Inside our transport robot the base plate, with battery and electrics on it, hangs from two cross beams. This part is the link between them.

From the base plate's top to the beam's underside is 69 mm, and the part must hold that distance. The base plate is 6 mm aluminium; the beam is a steel channel with a 3 mm web and 98 mm between its flanges. Screws can be driven from below the plate and from above the beam.

About 30 kg hangs on four of these. Count on 250 N of pull on each when a wheel drops off a sill. Conditions are dry and indoors. 400 a year.

The pull is small: 250 N on an M6 thread is about 12 MPa. What matters is the exact length and two square ends, and turning gives both. The post is a plain round of 6061 aluminium, 69 mm long, parted off drawn bar, faced and anodised.

Each end has an M6 thread 14 mm deep. A 16 mm screw through the base plate enters by 10 mm and a 12 mm screw through the beam by 9 mm, so neither reaches the thread's end. The two ends are alike, and the post can't be fitted the wrong way up.

At 20 mm the diameter leaves 7 mm of wall round the thread and a seat wider than the screw's head, so the post stands square when it is drawn tight. A 0.5 mm chamfer takes the sharp edge off both ends.

CAD program (CadQuery, mm):

```python
"""Beam post."""

import cadquery as cq

BASE_Z, BASE_T = 25, 6
FLOOR_Z = BASE_Z + BASE_T
SHEET = 3
BEAM_Z = 103
POST_D = 20
POST_THREAD = 14
POST_L = BEAM_Z - SHEET - FLOOR_Z


def tapped_hole(d, pitch, deep):
    """A blind thread going down from z = 0, with the core drill's run-out."""
    core, end = round(d - pitch, 1), deep + 3 * pitch
    return (
        cq.Workplane("XZ")
        .polyline([
            (0, 0),
            (d / 2, 0),
            (d / 2, -deep),
            (core / 2, -deep),
            (core / 2, -end),
            (0, -end - 0.3 * core),
        ])
        .close()
        .revolve(360, (0, 0, 0), (0, 1, 0))
    )


blank = cq.Workplane("XY").circle(POST_D / 2).extrude(POST_L).faces("<Z or >Z").edges().chamfer(0.5)
thread = tapped_hole(6, 1, POST_THREAD)
post = (
    blank
    .cut(thread.translate((0, 0, POST_L)))
    .cut(thread.rotate((0, 0, 0), (1, 0, 0), 180))
)

result = post
```
